A stepper motor winds a 0.5 mm braided cord that bends a bench arm. This part sits on its shaft. Distances are from the motor's face.

- Shaft: 5 mm, ending at 20 mm, with a flat (4.5 mm across) over its last 16 mm. The motor's pilot and bracket fill the first 2 mm.
- The cord leaves at 16 mm. It winds in 21.5 mm and pays out 18.8 mm from upright, and needs 26 N; the motor gives 0.38 N m running.
- A sensor reads the angle within one turn, from a 6 x 2.5 mm disc magnet on the shaft's end. Its chip starts at 23.75 mm.
- A 2 mm radial pin at 8 mm must meet a fixed stop.
- A worn cord is changed from straight below, with the motor in place and the arm upright.
- A separate ring round the part keeps slack cord in.
- Nine a year, indoors.

Two limits bracket the winding radius. To move 40.3 mm of cord in less than a turn it must exceed 40.3 / 2π = 6.4 mm; to pull 26 N it must stay under 380 / 26 = 14.6 mm. I take 8 mm, which pulls 47 N. With half the cord's thickness taken off, the groove's floor is 15.5 mm across.

Bore, groove and flanges are turned from 6061-T6 in one chucking, so the cord runs true. The flanges are 24 mm across, with a 3 mm groove between them.

A 17 mm hub on the motor's side holds the rest: an M3 set screw on the shaft's flat, the pin's hole at 90° to it, and opposite the set screw a milled flat with an M3 thread. The cord is clamped there, facing down when the arm is upright, and reaches the groove through a 1.5 mm eye in the inner flange. The eye's edge on the hub's side is broken by 0.3 mm. On the groove's side the loaded cord turns over the edge, which can cut its braid if left sharp, so it is rounded by 0.3 mm. The outer flange keeps a countersink out of there; abrasive cord drawn through the eye by hand does it. A 6.1 mm seat in the far end centres the magnet against the shaft.

The part in FreeCAD (millimetres):

```python
"""Drum. The hub's end is z = 0, 3 mm out from the motor's face. The set screw lies along +x on the shaft's flat, the clamp along -x, the stop pin along +y"""

import math
import FreeCAD as App
import Part
from FreeCAD import Vector

CROSS_PIN_D = 2
TENDON_D = 0.5
TENDON_HOLE = 1.5
SHAFT_L = 20
MOTOR_FACE = 16
WIND_R = 8
DRUM_D, DRUM_FLANGE_D, DRUM_FLANGE_T, DRUM_GROOVE = 2 * WIND_R - TENDON_D, 24, 1.5, 3
DRUM_HUB_D, DRUM_HUB_L, DRUM_BOSS_D, DRUM_BORE, DRUM_BREAK = 17, 10, 10, 5.02, 0.3
CLAMP_FLAT, CLAMP_FLAT_W = 7.5, 8  # the tendon is clamped under a washer on the hub's side, which faces down when the arm is upright
EYE_R, EYE_AT = 10, 300  # it comes there from the groove by an eye in the inner flange
MAGNET_T = 2.5
MAGNET_SEAT = 6.1
DRUM_AT = MOTOR_FACE - DRUM_HUB_L - DRUM_FLANGE_T - DRUM_GROOVE / 2
DRUM_RIM = DRUM_HUB_L + 2 * DRUM_FLANGE_T + DRUM_GROOVE
DRUM_L = SHAFT_L + MAGNET_T - DRUM_AT


def polar(r, angle, z=0):
    return Vector(r * math.cos(math.radians(angle)), r * math.sin(math.radians(angle)), z)


inner, outer = DRUM_HUB_L + DRUM_FLANGE_T, DRUM_RIM - DRUM_FLANGE_T
section = [
    (DRUM_BORE / 2, DRUM_BREAK), (DRUM_BORE / 2 + DRUM_BREAK, 0),
    (DRUM_HUB_D / 2 - DRUM_BREAK, 0), (DRUM_HUB_D / 2, DRUM_BREAK),
    (DRUM_HUB_D / 2, DRUM_HUB_L),
    (DRUM_FLANGE_D / 2 - DRUM_BREAK, DRUM_HUB_L), (DRUM_FLANGE_D / 2, DRUM_HUB_L + DRUM_BREAK),
    (DRUM_FLANGE_D / 2, inner), (DRUM_D / 2, inner), (DRUM_D / 2, outer), (DRUM_FLANGE_D / 2, outer),
    (DRUM_FLANGE_D / 2, DRUM_RIM - DRUM_BREAK), (DRUM_FLANGE_D / 2 - DRUM_BREAK, DRUM_RIM),
    (DRUM_BOSS_D / 2, DRUM_RIM),
    (DRUM_BOSS_D / 2, DRUM_L - DRUM_BREAK), (DRUM_BOSS_D / 2 - DRUM_BREAK, DRUM_L),
    (MAGNET_SEAT / 2 + DRUM_BREAK, DRUM_L), (MAGNET_SEAT / 2, DRUM_L - DRUM_BREAK),
    (MAGNET_SEAT / 2, DRUM_L - MAGNET_T), (DRUM_BORE / 2, DRUM_L - MAGNET_T),
]
profile = Part.makePolygon([Vector(x, 0, z) for x, z in section + section[:1]])
drum = Part.Face(profile).revolve(Vector(0, 0, 0), Vector(0, 0, 1), 360)

drum = drum.cut(Part.makeBox(DRUM_HUB_D, DRUM_HUB_D, CLAMP_FLAT_W,
                             Vector(-CLAMP_FLAT - DRUM_HUB_D, -DRUM_HUB_D / 2, (DRUM_HUB_L - CLAMP_FLAT_W) / 2)))
for angle, d in ((0, 3), (180, 3), (90, CROSS_PIN_D)):  # M3 set screw, M3 clamp screw, stop pin
    drum = drum.cut(Part.makeCylinder(d / 2, DRUM_HUB_D, Vector(0, 0, DRUM_HUB_L / 2), polar(1, angle)))

eye = polar(EYE_R, EYE_AT, DRUM_HUB_L)
sink_r = TENDON_HOLE / 2 + DRUM_BREAK
drum = drum.cut(Part.makeCylinder(TENDON_HOLE / 2, DRUM_FLANGE_T + DRUM_GROOVE / 2, eye))
drum = drum.cut(Part.makeCone(sink_r, TENDON_HOLE / 2, DRUM_BREAK, eye))

# The loaded tendon turns into the groove over the eye's other edge
eye_edge = [e for e in drum.Edges
            if isinstance(e.Curve, Part.Circle)
            and abs(e.Curve.Radius - TENDON_HOLE / 2) < 1e-4
            and (e.Curve.Center - polar(EYE_R, EYE_AT, inner)).Length < 1e-4]
drum = drum.makeFillet(DRUM_BREAK, eye_edge)

result = drum
Part.show(result)
```
